Inside the narrow hull of a tracked dredging robot, five lines run lengthwise under the deck. This part keeps them apart and in order.

- Lines, from right to left: one cable of 10 mm, two oil hoses of 11 mm, two of 14 mm. They run 44 mm below the deck's underside.
- The lines come with their ends fitted. The largest end to be threaded through is a 21 mm hexagon, 24.3 mm over its corners.
- Oil hoses shorten by up to 4% under pressure and must be free to slide.
- It mounts on the flat rear face of a steel bar, 15 mm high, right under the deck. The bar has two M6 threads, 60 mm apart and 7.5 mm below the deck's underside.
- Room: 158 mm between the hull walls, 70 mm down from the deck.
- Wet with wastewater; only the lines' weight as load.
- 60 a year.

The lines must slide without chafing, and get in with their ends on. I take 10 mm acetal plate: it is smooth, and water does not rust it. CNC milling gives the whole outline without special tooling. A laser is no choice here: acetal burns easily and gives off formaldehyde.

The plate is 140 × 61 mm, which leaves 9 mm to each hull wall. One window of 128 × 26 mm lets the 24.3 mm hose ends through. Five separate closed holes would have to pass the same ends and would hold nothing. Instead, each line drops into its own round seat in the window's lower edge, 1 mm wider than the line. Lands of 10 mm or more stay between the seats, 9.5 mm of plate below the deepest, and 6 mm at each end of the window, which has only the lines' weight to carry. Sharp edges would chafe the sliding hoses, so the window and seats are rounded to 2 mm on both faces. A corner-rounding cutter does this, with the plate turned over once. The rounding runs round the lands' corners too, which have a radius of 3 mm. The window therefore reaches 6.5 mm past the outermost seat; if it were 120 mm wide, it would reach only 2.5 mm, too little for these radii.

The two screw holes are 8.5 mm, for 8 mm shoulder screws. Their 10 mm long shoulders seat on the steel, so that tightening them does not squeeze the plastic. A comb 10 mm thick would leave no play, and plate sold as 10 mm is usually thicker. So it is milled to 9.8 mm at most, which leaves 0.2 mm of play or more.

CAD program (build123d, mm):

```python
"""Hose comb. The umbilical and four oil hoses are threaded through its window with their ends on, and drop into their seats.

X looks to the left, Y up, Z forward. The origin is on the comb's rear face, midway between the hull walls and at the lines' height, 44 mm below the deck's underside.
"""

from build123d import *

EDGE = 0.5
BAR_H = 15
COMB_T = 9.8  # at most: the screws' shoulders are 10 long
COMB_HALF = 70
COMB_Z = 246
COMB_SCREW_Y = 30
COMB_LANES = (-48, -24, -2, 24, 50)
COMB_WINDOW = (128, 26)
COMB_CORNER, COMB_ROUNDING = 3, 2  # the corners need the larger radius, for the rounding runs round them
SHOULDER_D = 8
DECK_Z = 296
DECK_T = 6
UMBILICAL_D = 10
OIL_HOSE_D = 14
RAM_HOSE_D = 11


def contour(*corners):
    """A sketch through corners (x, y), or (x, y, radius) where they are rounded."""
    with BuildSketch() as sketch:
        Polygon(*[corner[:2] for corner in corners], align=None)
        for x, y, *radius in corners:
            if radius:
                fillet(sketch.vertices().sort_by_distance((x, y, 0))[0], radius[0])
    return sketch.sketch


top = DECK_Z - DECK_T - COMB_Z
with BuildSketch() as opening:  # the window with its seats
    Rectangle(*COMB_WINDOW, align=(Align.CENTER, Align.MIN))
    for y, d in zip(COMB_LANES, (UMBILICAL_D, RAM_HOSE_D, RAM_HOSE_D, OIL_HOSE_D, OIL_HOSE_D)):
        with Locations((y, 0)):
            Circle(d / 2 + EDGE)
    fillet(opening.vertices(), COMB_CORNER)

with BuildPart() as part:
    with BuildSketch():
        add(contour((-COMB_HALF, -17, 4), (COMB_HALF, -17, 4), (COMB_HALF, top, 4), (-COMB_HALF, top, 4)))
        add(opening.sketch, mode=Mode.SUBTRACT)
    extrude(amount=COMB_T)
    # The opening is rounded on both faces, so that the hoses slide without chafing
    fillet([edge for face in part.faces().filter_by(Axis.Z) for edge in face.inner_wires()[0].edges()], COMB_ROUNDING)
    with Locations(*[(y, top - BAR_H / 2) for y in (-COMB_SCREW_Y, COMB_SCREW_Y)]):
        Hole((SHOULDER_D + 0.5) / 2)

result = part.part
```
